Job: the cross-piece over the front opening of a dispensing machine's case. It ties the two side shells together, holds the front of the roof and carries the hood's hinges. 100 a year, indoors, in view.

Measure from the middle of the part's lower edge, on its front face.
- The shells' inner faces are 457 mm apart. Each has 4.5 mm holes 9 and 27 mm up, 6 mm behind the front face.
- The roof's folded edge lies 12 mm behind the front face, with 3.4 mm holes at x 0 and ±170, 27 mm up.
- Two hinges are centred at x ±99. Their pins lie 45.2 mm up, with a 9 mm barrel. Each fixed leaf is 80 mm wide and 3 mm thick, has its lower corners rounded to 9 mm, reaches 31 mm down from the pin, and must lie 0.5 to 3.5 mm behind the front face. Its M4 screws are 25 mm either side of its middle, 24.2 mm up.
- Each hinge holds by friction with 4.5 N m.

Threads are needed in the ends and behind the hinges, which folded sheet gives only with added nuts. A milled aluminium bar, 457 x 40 x 12 mm, has both in one piece.

The 40 mm height ends 0.7 mm below the hinge barrels. Each leaf lies in a pocket 3.5 mm deep and 82 mm wide, open at the top, with 1 mm of room at each side. That leaves 8.5 mm of metal for the M4 threads, over two diameters. If a leaf pries about its lower edge, 10 mm below the screws, 4.5 N m pulls each of its two screws with about 225 N, which these threads take easily.

The ends have M4 threads 10 mm deep, in the middle of the thickness. The roof's three M3 screws are countersunk from the front. They lie in a field sunk by 2 mm. The bar is powder coated.

The model, in CadQuery:

```python
"""Header. White bar between the shells, over the opening, with a sunk field and a pocket for each hinge.

y runs up the bar's face, with its lower edge at y = 285; z = 0 is the front face, and the bar lies behind it.
"""

import math
import cadquery as cq

SIDES = (-1, 1)
PITCH = {3: 0.5, 4: 0.7, 5: 0.8, 6: 1, 8: 1.25}
CORE = {3: 2.5, 4: 3.3, 5: 4.2, 6: 5, 8: 6.8}
CLEAR = {3: 3.4, 4: 4.5, 5: 5.5, 6: 6.6, 8: 9}
SUNK_HEAD = 2.24
WIDTH = 460
DECK_Z = 190
LEAN = 18  # degrees by which the bar leans back in the machine
SHEET = 1.5
HALF = WIDTH / 2
INSIDE = HALF - SHEET
PILLAR_H = 285
SIN, COS = math.sin(math.radians(LEAN)), math.cos(math.radians(LEAN))
MAGNET_T = 3
HEADER_TOP, HEADER_T = 325, 12
RECESS_HALF, RECESS_FROM, RECESS_DEEP, RECESS_R = 192, 293, 2, 8
HINGE_X = 99
HINGE_L = 80
HINGE_LEAF = 31
HINGE_T = 3
HINGE_GAP = 0.5
HINGE_R = 9
HINGE_SCREW_X, HINGE_SCREW_Y = 25, -21
HINGE_Z = 504
HEADER_SCREWS, HEADER_END_SCREWS = [(x, 312) for x in (-170, 0, 170)], (294, 312)


def slope_to(z, out=0):
    """How far up a leaning face the height z lies."""
    return (z - DECK_Z - out * SIN) / COS


HINGE_OUT = MAGNET_T - HINGE_T - HINGE_GAP / 2
HINGE_POCKET = HINGE_T + HINGE_GAP / 2 - HINGE_OUT
HINGE_UP = slope_to(HINGE_Z, HINGE_OUT)
HINGE_SCREWS = [(s * HINGE_X + k * HINGE_SCREW_X, HINGE_UP + HINGE_SCREW_Y) for s in SIDES for k in SIDES]


def tapped(side, m, depth):
    """A blind thread, drilled three pitches deeper."""
    end = cq.Workplane("YZ", origin=(side * INSIDE, 0, -HEADER_T / 2)).pushPoints([(up, 0) for up in HEADER_END_SCREWS])
    thread = end.circle(m / 2).extrude(-side * depth)
    core = end.circle(CORE[m] / 2).extrude(-side * (depth + 3 * PITCH[m]))
    return thread.union(core)


def window(x, y, width, height, radius, depth):
    return cq.Workplane("XY", origin=(x, y, 0)).rect(width, height).extrude(-depth).edges("|Z").fillet(radius)


header = (
    cq.Workplane("XY", origin=(0, PILLAR_H, -HEADER_T))
    .box(2 * INSIDE, HEADER_TOP - PILLAR_H, HEADER_T, centered=(True, False, False))
    .cut(window(0, RECESS_FROM + 30, 2 * RECESS_HALF, 60, RECESS_R, RECESS_DEEP))
)
for s in SIDES:
    header = header.cut(
        window(s * HINGE_X, round(HINGE_UP - HINGE_LEAF) - 1 + 30, HINGE_L + 2, 60, HINGE_R + 1, HINGE_POCKET)
    ).cut(tapped(s, 4, 10))

header = (
    header.copyWorkplane(cq.Workplane("XY"))
    .pushPoints(HINGE_SCREWS)
    .hole(4)
    .copyWorkplane(cq.Workplane("XY", origin=(0, 0, -RECESS_DEEP)))
    .pushPoints(HEADER_SCREWS)
    .cskHole(CLEAR[3], SUNK_HEAD * 3, 90)
)

result = header
```
